- Joins two drives in a running robot's left upper arm: the one that twists the arm and the one that bends the elbow.
- Datum: elbow centre; x out, y back, z up.
- Twist drive: 60 mm across, axis vertical through the datum, lower end at z = 108.5. Four M2.5 on 55 mm, on the x and y axes. Two 3 mm dowels on the same circle, on the diagonal from front inside to back outside. A plug of 11 x 8 mm, 5 mm high, stands 18.5 mm off the axis towards the back inside, with its cable. Two M2 board screws, on 23 mm on the dowels' diagonal, end level with the drive's lower end.
- Elbow drive: axis along x. Its flange, 60 mm across, bears at x = 17; its 46 mm nose reaches x = 23. Four M3 on 54 mm, at 45° to the vertical.
- Arm covers: two 2.9 mm screws along x at y = 0, z = 66 and 88.
- Each drive peaks at 28 N m. So does the shoulder, 228 mm above, against a push on the hand at z = -295.
- 30 a year.

Two drives at right angles, and little room in a slim arm: one piece of 7075, milled from a block, holds both in line.

A 5 mm flange, 61 mm across, lies under the twist drive. Its two close dowel holes take the torque, and a 14 x 30 mm window lets plug and cable through. The 6 mm elbow ring fills the nose's length exactly, with the screw heads sunk 3 mm.

A web joins them in the ring's plane, 20 mm wide, with 8.5 mm radii at the ring. Being outboard, it leaves the arm's middle to the cable, and it still clears the outer M2.5 head by 2 mm.

A sideways push on the hand is its worst case. With the arm straight, at the shoulder's 28 N m, the hand is pushed with 28 / 0.523 = 54 N. At the upper cover screw's hole, 383 mm above the hand, that makes 20.5 N m. On 16.6 x 6 mm this gives about 206 MPa.

With the elbow bent by 78° the push also twists the web, and that is worse: 97 N then takes both the shoulder and the twist drive to 28 N m. On the same section the twist gives 28,000 / (0.263 x 16.6 x 6²) = 178 MPa of shear, and 97 x 0.149 = 14.5 N m of bending gives 145 MPa. Together they load the web like 340 MPa of plain tension. A block of 7075 this thick yields at 420 MPa or more, so the web holds, with a fifth to spare.

CAD program (CadQuery, mm):

```python
"""Left elbow link. The origin is the shoulder's centre, 228 above the elbow's; x out, y back, z up."""

import cadquery as cq

UPPER_ARM = 228
ARM_SEAM_Z = -66
CLEAR = {2.5: 2.9, 3: 3.4}
HEAD = {3: 5.5}  # ISO 4762
NOSE_TOP = -1
LEAD_IN = 0.4
SNUG = 0.03

# The arm's drive
NOSE_D = 46
PLATE = 6  # thickness of the plate that carries the drive
MOUNT_SCREW = 3
COVER_SCREW = 2.5
DOWEL = 3
MOUTH = 12  # the cover's bore
PLUG_WIDE = 11
PLUG_END = 22.5
BOARD_SCREW_CIRCLE = 23
ARM_D = 60
ARM_BACK = -53.5
MOUNT_CIRCLE = 54
REAR_CIRCLE = 55

ELBOW_FLANGE = 5
ELBOW_FACE = 24
UPPER_ARM_ANCHORS = [(0, -140), (0, -162)]
ELBOW_WEB_X = (ELBOW_FACE + NOSE_TOP - PLATE, ELBOW_FACE + NOSE_TOP)
WEB_W = 20
FOOT_R = 3.5
BLEND_R = 8.5

top = ARM_SEAM_Z + ARM_BACK
web_top = top + UPPER_ARM  # above the elbow's centre
neck_z = -UPPER_ARM + ((ARM_D / 2 + 1) ** 2 - (WEB_W / 2) ** 2) ** 0.5

# A web that grows out of a flange with a radius
elbow_plane = cq.Plane(origin=(ELBOW_WEB_X[1], 0, -UPPER_ARM), xDir=(0, 1, 0), normal=(1, 0, 0))
strip = (
    cq.Workplane(elbow_plane)
    .center(0, web_top / 2)
    .rect(WEB_W, web_top)
    .extrude(-PLATE)
)
foot = (
    cq.Workplane(elbow_plane)
    .center(0, web_top - ELBOW_FLANGE / 2)
    .rect(WEB_W + 10, ELBOW_FLANGE)
    .extrude(-PLATE)
)
web = (
    cq.Workplane(elbow_plane)
    .circle(ARM_D / 2 + 1)
    .extrude(-PLATE)
    .union(strip)
    .union(foot)
)
web = (
    web.edges("|X")
    .edges(cq.selectors.BoxSelector((0, -11, neck_z - 1), (30, 11, neck_z + 1)))
    .fillet(BLEND_R)
)
web = (
    web.edges("|X")
    .edges(cq.selectors.BoxSelector((0, -11, top - ELBOW_FLANGE - 0.5), (30, 11, top - ELBOW_FLANGE + 0.5)))
    .fillet(FOOT_R)
)

# Bore and sunk screw holes of a plate on a drive's nose
web = web.pushPoints([(0, 0)]).hole(NOSE_D)
web = (
    web.faces("<X")
    .edges()
    .filter(lambda e: e.geomType() == "CIRCLE" and abs(e.radius() - NOSE_D / 2) < 0.01)
    .chamfer(LEAD_IN)
)
web = (
    web.polarArray(MOUNT_CIRCLE / 2, 45, 360, 4)
    .cboreHole(CLEAR[MOUNT_SCREW], HEAD[MOUNT_SCREW] + 0.6, MOUNT_SCREW)
    .pushPoints([(y, z + UPPER_ARM) for y, z in UPPER_ARM_ANCHORS])
    .hole(CLEAR[3])
)

# Holes for screws and dowels, and the window for plug and cable, of a flange behind a drive. The dowels take the torque.
half = PLUG_WIDE / 2 + 1.5
v0, v1 = -MOUTH / 2, PLUG_END + 1.5
window = (
    cq.Sketch()
    .push([(0, (v0 + v1) / 2)])
    .rect(2 * half, v1 - v0)
    .reset()
    .vertices()
    .fillet(3.5)
)
flange = (
    cq.Workplane(cq.Plane(origin=(0, 0, top), xDir=(1, 1, 0), normal=(0, 0, 1)))
    .circle((ARM_D + 1) / 2)
    .extrude(-ELBOW_FLANGE)
    .polarArray(REAR_CIRCLE / 2, 45, 360, 4)
    .hole(CLEAR[COVER_SCREW])
    .pushPoints([(-REAR_CIRCLE / 2, 0), (REAR_CIRCLE / 2, 0)])
    .hole(DOWEL + SNUG)
    .pushPoints([(-BOARD_SCREW_CIRCLE / 2, 0), (BOARD_SCREW_CIRCLE / 2, 0)])
    .hole(CLEAR[COVER_SCREW], 2)  # room for the tips of the board's screws
    .pushPoints([(0, 0)])
    .placeSketch(window)
    .cutBlind(-ELBOW_FLANGE)
)

result = web.union(flange)
```
